Two V-packings seal the plunger of a 207 bar water pump. Their open side faces the pressure, and a ring on that side must support and spread the lips.

- Plunger: 18 mm, sliding through at up to 1.4 m/s; the ring must not scrape it
- Packing bore: 28 mm, with a flat floor that is open inside 23 mm diameter
- Packing: 90° groove, 4.4 mm wide at its mouth, centred on a 23 mm circle
- The packings are squeezed 0.3 mm together when the pump head is tightened, and this ring takes that force to the floor
- The bore's depth will be cut to suit, with at most 3.5 mm between lips and floor
- Water at 207 bar reaches all sides, up to 60 °C

Make it for 18,000 places a year, changed along with the packings.

Water pressure acts on every side, so the ring carries only the squeeze of the packings. Moulded acetal (POM) is strong enough and will not score the plunger if it touches.

A 90° ridge fits the packings' groove and spreads both lips evenly. Its tip is cut to a 0.6 mm flat, so it does not reach the bottom of the groove and the flanks do the work.

Behind the ridge the body is 2.6 mm thick. It runs from 18.3 to 27.7 mm diameter, 0.15 mm clear of plunger and bore, and rests on the floor outside the 23 mm opening. The fit is why the ring is acetal and not PA6: soaked through, PA6 swells by about 2.5%, which would take the rim from 27.7 to 28.4 mm, 0.4 mm over the bore, and the ring would jam. Water and heat up to 60 °C add only about 0.2 mm to an acetal rim, within its 0.3 mm of play on diameter. This fit still has to be tested on soaked rings.

A 0.6 mm flat on the rim takes the mould's gate. Any stub left there stays clear of the bore, so the ring still drops in square.

CAD program (FreeCAD, mm):

```python
"""Male adapter, moulded in acetal (POM): soaked PA6 would jam in the bore."""

import FreeCAD as App
import Part
from FreeCAD import Vector

GATE_FLAT = 0.6  # on the rim of a moulding, it keeps the gate's vestige off the bore
GLAND_D = 28
PLUNGER_D = 18
VEE = 2.2
ADAPTER_T = 2.6

VEE_R = (PLUNGER_D + GLAND_D) / 4


def vee(z):
    """The V face of a packing, from the inside outward."""
    return [Vector(VEE_R - VEE, 0, z), Vector(VEE_R, 0, z - VEE), Vector(VEE_R + VEE, 0, z)]


inner, outer, (a, _, b) = PLUNGER_D / 2 + 0.15, GLAND_D / 2 - 0.15, vee(0)
profile = Part.makePolygon(
    [
        Vector(inner, 0, 0),
        a,
        Vector(VEE_R - 0.3, 0, 0.3 - VEE),
        Vector(VEE_R + 0.3, 0, 0.3 - VEE),
        b,
        Vector(outer, 0, 0),
        Vector(outer, 0, ADAPTER_T),
        Vector(inner, 0, ADAPTER_T),
        Vector(inner, 0, 0),
    ]
)
adapter = Part.Face(profile).revolve(Vector(0, 0, 0), Vector(0, 0, 1), 360)
gate = Part.makeBox(
    2 * GATE_FLAT,
    GLAND_D,
    GLAND_D,
    Vector(outer - GATE_FLAT, -GLAND_D / 2, -GLAND_D / 2),
)

result = adapter.cut(gate)
Part.show(result)
```
